- Removable cover over the front of a brush head's drive; it also carries the lamp.
- Datum: the middle one of three M6 threads in a row across the head, at 0 and 191.75 mm to each side. Their seats lie in one plane that rises 36° toward the rear.
- Two side arms stand 417.5 mm apart; the cover lies between them.
- A lamp bracket, 84 mm wide and 8 mm thick, is welded on top, 27 mm behind the threads as measured along the surface. The surface there must fall 14° toward the rear.
- Lamp: 10 kg, with its centre up to 100 mm from the bracket.
- Crews take the cover off by hand. Sewage, stones and hose knocks.
- 12 a year.

Two slopes, 36° up and 14° down, mean one bend of 50°. It lies 21 mm behind the screws, which puts the bracket 6 mm past the ridge, close to the stiffest line of the sheet.

The cover is 3 mm 316 stainless, laser-cut and bent once. Under the bracket's 84 mm, the lamp's 98 N × 0.1 m bends the sheet to 9.8 N m / 126 mm³ = 78 MPa. That leaves more than half of the 205 MPa yield for shaking.

At 413.5 mm wide it has 2 mm on each side between the arms. A gap of 0.5 mm would be too little: arms welded this far apart can stand 2 mm off, and grit fills so narrow a gap. The front slope is 70 mm long and the rear one 62 mm, so the cover reaches on both sides of the screw row. The middle M6 screw has a 6.6 mm hole, which places the cover. The same hole's 0.3 mm of play each way would be too little for the outer two, as the welded seats can sit 1 mm off. Those have 9 mm holes, with 1.5 mm of play each way, under 18 mm washers. The cover's long edges get a 0.3 mm chamfer, since crews lift it by them. Its four corners are rounded to 5 mm, as square ones can cut a hand, and the chamfer runs round them.

The part in CadQuery (millimetres):

```python
"""Hood centre plate, drawn where it sits on the vehicle: x runs to the rear and z up. The brief's datum, the seat of the middle thread, is at (-600.5, 0, 353.6)."""

import math
import cadquery as cq

CLEAR = {3: 3.4, 5: 5.5, 6: 6.6, 8: 9, 10: 11, 12: 13.5, 16: 17.5}  # ISO 273 medium
EDGE_BREAK = 0.3  # brushed or milled onto the cut edges of pieces that are too long for the tumbler
BUSH_FLANGE_T = 1.5  # of the bush on which each side arm pivots
SHIM_T, END_PLAY = 2, 0.25  # a shim and some play between that bush and the chassis
PLATE_T = 8
SIDE_Y = 197
TAB_HOLE = 17
HEAD_ARM_Y = SIDE_Y + PLATE_T + SHIM_T + END_PLAY + BUSH_FLANGE_T
CENTRE_FOOT, CENTRE_SLOPE, CENTRE_L, CENTRE_T, CENTRE_TAB = (-641, 326), 36, 70, 3, 49
CENTRE_GAP, CENTRE_CORNER, OUTER_HOLE = 2, 5, 9  # gap to each side arm, radius of the corners, and the outer screws' holes, which allow for the welded seats


def sin(angle):
    return math.sin(math.radians(angle))


def cos(angle):
    return math.cos(math.radians(angle))


def polar(r, angle, centre=(0, 0)):
    return (centre[0] + r * cos(angle), centre[1] + r * sin(angle))


CENTRE_RIDGE = polar(CENTRE_L, CENTRE_SLOPE, CENTRE_FOOT)
CENTRE_SECTION = [CENTRE_FOOT, CENTRE_RIDGE, polar(62, -14, CENTRE_RIDGE)]
CENTRE_FACE = cq.Plane(
    origin=(CENTRE_FOOT[0], 0, CENTRE_FOOT[1]),
    xDir=(cos(CENTRE_SLOPE), 0, sin(CENTRE_SLOPE)),
    normal=(-sin(CENTRE_SLOPE), 0, cos(CENTRE_SLOPE)),
)
CENTRE_SCREWS = [(CENTRE_TAB, y) for y in (TAB_HOLE - HEAD_ARM_Y, 0, HEAD_ARM_Y - TAB_HOLE)]
BEND_R = {2: 2, 3: 4, 4: 5, 15: 20}  # inside radius by thickness


def skin(points, offset):
    """One side of a bent sheet, at an offset to the left of its middle line, with sharp bends."""
    angles = [math.degrees(math.atan2(b[1] - a[1], b[0] - a[0])) for a, b in zip(points, points[1:])]
    corners = [polar(offset, angles[0] + 90, points[0])]
    for point, before, after in zip(points[1:], angles, angles[1:]):
        half_turn = (after - before) / 2
        corners.append(polar(offset / cos(half_turn), before + half_turn + 90, point))
    return corners + [polar(offset, angles[-1] + 90, points[-1])]


half_width = HEAD_ARM_Y - CENTRE_GAP
top = skin(CENTRE_SECTION, CENTRE_T / 2)
bottom = skin(CENTRE_SECTION, -CENTRE_T / 2)

plate = cq.Workplane("XZ").polyline(top + bottom[::-1]).close().extrude(half_width, both=True)

# the bend, outside and inside
for (x, z), radius in ((top[1], BEND_R[CENTRE_T] + CENTRE_T), (bottom[1], BEND_R[CENTRE_T])):
    plate = plate.edges(cq.selectors.NearestToPointSelector((x, 0, z))).fillet(radius)

plate = plate.edges().filter(lambda e: abs(e.Length() - CENTRE_T) < 0.01).fillet(CENTRE_CORNER)  # the sheet's four corners

# the rims of both skins: all but the short edges across the sheet and the full-width lines along the bend
plate = (
    plate.edges()
    .filter(lambda e: CENTRE_T + 0.01 < e.Length() < 2 * half_width - 0.01)
    .chamfer(EDGE_BREAK)
)

# holes for screws stay square
face = cq.Workplane(CENTRE_FACE).workplane(offset=CENTRE_T / 2)
plate = plate.copyWorkplane(face).pushPoints(CENTRE_SCREWS[1:2]).hole(CLEAR[6], CENTRE_T)
plate = plate.copyWorkplane(face).pushPoints(CENTRE_SCREWS[::2]).hole(OUTER_HOLE, CENTRE_T)  # under 18 mm washers

result = plate
```
